- What it does: it carries a lift-off sheet hood while the hood's screws are out. There are four per instrument, 2,400 a year.
- Datum: the hood's lower edge, level with the underside of a 3 mm steel floor plate.
- The hood's wall is 1.2 mm thick. The plate's edge lies 3 mm behind the hood's outer face in front and 2 mm at the rear.
- While it slides down, the hood stands 0.9 mm further to the rear than in its final place.
- Under the plate, a tube frame starts 30 mm behind the front face and ends 50 mm before the rear face. A deck lies 25 mm below.
- Load: the hood weighs 4 kg; allow 100 N on one rest when it is set down hard.
- Indoors; one part should serve front and rear.

The hood's edge needs a small ledge just outside the floor plate. A flat piece of 3 mm S235, 20 mm square, is enough. It is welded under the plate and coated with the frame.

Set 3 mm out in front and 4 mm out at the rear, it catches the 1.2 mm wall both in its final place and 0.9 mm behind it. At least 16 mm remain under the plate for the weld, and the piece stays clear of the tube frame.

At the rear, 100 N acts about 2.3 mm beyond the plate's edge. On a section of 20 x 3 mm that is 230 / 30 = 8 MPa, so thickness is no issue. Being square, it can't be fitted the wrong way round. The corners are rounded to 2 mm.

The part in OpenSCAD (millimetres):

```openscad
// Hood rest.

$fn = 96;

HOOD_REST = [20, 3];

width = HOOD_REST[0];
t = HOOD_REST[1];

module centred(w, h, r) {
    offset(r) square([w - 2 * r, h - 2 * r], center = true);
}

translate([0, 0, -t])
    linear_extrude(t) centred(width, width, 2);
```
